Last gear of a toy's drive: it turns an upright rotor axle that a child plugs in from above. Heights in mm are from the toy's grid plane, 0.1 below the housing's bottom, on the gear's own axis.

- Driver: acetal pinion, 11 teeth, module 0.4, 25 degrees, shift +0.2, 8.4 mm away, z 11.1 to 14.8. The ratio is 31 to 11.
- Below: a fixed 1.5 steel pin up to z 15.0, and another gear's 5.3 end face at z 11.25, which can take thrust. The driver's own 13.0 wheel, its top at z 11.1, reaches under this gear.
- Above: a plate from z 15 to 16 with a 7.4 hole, then a bearing bore, 7.2 at z 16 narrowing to 7.05 at the outer face, z 23.9.
- Axle: cross, 4.78 over arms 1.8 thick, its end at z 16.15.
- Three fixed towers stand 7.2 from the axis.
- 0.041 N m at stall, 214 rpm, both ways; 12 N axle push and pull.
- 50,000 a year, greased.

The driver is acetal, so this gear is nylon. Thirty-one teeth fit the 8.4 mm centres, and the wheel's 13.0 mm outside clears the towers by 0.7 mm.

One moulding joins wheel, bearing hub and axle socket. The hub is 7.0 mm at its shoulder and tapers like the bore, so the play stays near 0.22 mm on the diameter. The steel pin guides the lower end. A push goes through the central foot at z = 11.3 onto the gear below. A pull is caught by a 9.4 mm collar under the plate's 7.4 mm hole.

The socket clears the axle by 0.07 mm except at two flats, which grip over its lowest 4 mm. The hub wall of about 1 mm springs for them, and the bearing play leaves it room. The arms carry the torque.

A solid wheel would be nearly 5 mm thick between bore and tooth roots. A ring recess, 2.1 mm deep from below, evens that out.

The model, in CadQuery:

```python
"""Output gear. Its hub runs in the bearing bore and takes a cross axle 7.65 deep."""

import math
import cadquery as cq

PITCH = 8
BEAM_T = 7.8
AXLE, AXLE_ARM = 4.78, 1.8  # cross axle, over its arms and through one
CROSS_PLAY = 0.07  # a cross hole clears the axle by this much, over the arms and across each
GRIP = 0.08  # but for two flats on opposite arms, which spring apart by this much: 5 to 12 N to slide
END_PLAY = 0.15  # pins and axles end this far short of the grid
DRAFT = 0.55
LEAD_IN = 0.3
TOP = 23.9
WALL = 1.0
FIT = 0.1  # between mouldings that lie one in the other
TRAY_TOP = TOP - BEAM_T - FIT  # top of the plate over the wheel
TRAY_Z = TRAY_TOP - WALL
HUB = 7.0
HUB_COLLAR = 8.4
MODULE, WHEEL_TEETH, BACKLASH = 0.4, 31, 0.05
PRESSURE, SHIFT, ADDENDUM = 25, -0.2, 0.95  # a broad, round root, for a blade that is forced against the motor
TRAIN_ANGLE = -27
GEAR_BORE = 1.6
PIN_BOSS = 3.4
PIN_FOOT = 1.0
FRONT_PIN_L = 14
FLOAT, END_FLOAT = 0.05, 0.2  # under each gear, and over the top one on a pin
SECOND_TOP = 11.25  # second gear: top of pinion
OUTPUT_Z = (11.4, 14.7)  # output gear: its wheel
WELL, WELL_DEEP, WELL_DRAFT = 1.8, 0.6, 15
OUTPUT_WELL = HUB_COLLAR / 2


def cross(z, grow=0):
    """Outline of a cross hole at height z, grown by so much all round. Only the flats at the ends of its y arms touch the axle."""
    r, arm, root = (AXLE + CROSS_PLAY) / 2 + grow, (AXLE_ARM + CROSS_PLAY) / 2 + grow, 0.4 - grow
    flat = (AXLE - GRIP) / 2 + grow
    end, half_flat = math.sqrt(r**2 - arm**2), math.sqrt(r**2 - flat**2)
    middle = (math.asin(arm / r) + math.acos(flat / r)) / 2  # of the arc beside a flat
    mx, my = r * math.sin(middle), r * math.cos(middle)
    bend = arm + root * (1 - math.sqrt(0.5))

    outline = cq.Workplane("XY", origin=(0, 0, z)).moveTo(end, -arm)
    for s in (1, -1):
        outline = (
            outline.threePointArc((s * r, 0), (s * end, s * arm))
            .lineTo(s * (arm + root), s * arm)
            .threePointArc((s * bend, s * bend), (s * arm, s * (arm + root)))
            .lineTo(s * arm, s * end)
            .threePointArc((s * mx, s * my), (s * half_flat, s * flat))
            .lineTo(-s * half_flat, s * flat)
            .threePointArc((-s * mx, s * my), (-s * arm, s * end))
            .lineTo(-s * arm, s * (arm + root))
            .threePointArc((-s * bend, s * bend), (-s * (arm + root), s * arm))
            .lineTo(-s * end, s * arm)
        )
    return outline.close().val()


def cross_taper(z, high, taper):
    """A cross that widens upwards from its waist at height z."""
    grow = high * math.tan(math.radians(taper))
    return cq.Workplane(obj=cq.Solid.makeLoft([cross(z), cross(z + high, grow)]))


def flank(module, teeth, shift, tip, backlash=BACKLASH, pressure=20):
    """Radius and half angle of an involute tooth: root, foot of the involute, middle, tip."""
    pressure, pitch = math.radians(pressure), module * teeth / 2
    base, root = pitch * math.cos(pressure), pitch - module * (1.25 - shift)
    foot = max(base, root + 0.25 * module)
    thick = module * (math.pi / 2 + 2 * shift * math.tan(pressure)) - backlash

    def half(r):
        roll = math.acos(min(base / r, 1))
        return thick / (2 * pitch) + math.tan(pressure) - pressure - math.tan(roll) + roll

    return [(root, half(foot)), *[(r, half(r)) for r in (foot, 0.6 * foot + 0.4 * tip, tip)]]


def toothed(side, teeth, z, phase=0):
    """A wheel's outline at height z from one side of a tooth, as flank() gives it."""
    (root, _), (foot, foot_a), (mid, mid_a), (tip, tip_a) = side
    step = 2 * math.pi / teeth

    def polar(r, a):
        return r * math.cos(a), r * math.sin(a)

    start = math.radians(phase)
    wheel = cq.Workplane("XY", origin=(0, 0, z)).moveTo(*polar(foot, start - foot_a))
    for k in range(teeth):
        a = start + k * step
        wheel = (
            wheel.threePointArc(polar(mid, a - mid_a), polar(tip, a - tip_a))
            .lineTo(*polar(tip, a + tip_a))
            .threePointArc(polar(mid, a + mid_a), polar(foot, a + foot_a))
            .threePointArc(polar(root, a + step / 2), polar(foot, a + step - foot_a))
        )
    return wheel.close()


def cylinder(d, z, high):
    """A round boss or hole from height z."""
    return cq.Workplane("XY", origin=(0, 0, z)).circle(d / 2).extrude(high)


def cone(d, z, high, taper, x=0):
    """A round boss or hole from height z, where it is d wide, that narrows upwards."""
    end = d / 2 - high * math.tan(math.radians(taper))
    return cq.Workplane(obj=cq.Solid.makeCone(d / 2, end, high, pnt=cq.Vector(x, 0, z)))


bottom, top = OUTPUT_Z
foot, shoulder = SECOND_TOP + FLOAT, TRAY_Z - END_FLOAT
socket_floor = 2 * PITCH + END_PLAY
hub_top = TOP - FIT
side = flank(MODULE, WHEEL_TEETH, SHIFT, MODULE * (WHEEL_TEETH / 2 + SHIFT + ADDENDUM), pressure=PRESSURE)

gear = (
    toothed(side, WHEEL_TEETH, bottom, TRAIN_ANGLE)
    .extrude(top - bottom)
    .union(cylinder(HUB_COLLAR + 1, top, shoulder - top))
    .union(cone(HUB, shoulder, hub_top - LEAD_IN - shoulder, DRAFT))
    .union(cone(HUB - 0.2, hub_top - LEAD_IN, LEAD_IN, 45))
    .cut(cone(HUB_COLLAR, bottom, top - bottom - 1.2, DRAFT))
    .union(cone(PIN_BOSS + 0.2, foot, top - foot, -DRAFT))
    .cut(cylinder(GEAR_BORE, foot, PIN_FOOT + FRONT_PIN_L + END_FLOAT + FIT - foot))
    .cut(cone(GEAR_BORE + 2 * LEAD_IN, foot, 1.5 * LEAD_IN, 45))
    # the well for the gear's gate
    .cut(cone(WELL, bottom, WELL_DEEP, WELL_DRAFT, x=OUTPUT_WELL))
    # the cross hole and its chamfered mouth
    .cut(cross_taper(socket_floor, hub_top - socket_floor, DRAFT))
    .cut(cross_taper(hub_top - LEAD_IN, LEAD_IN, 45))
)

result = gear
```
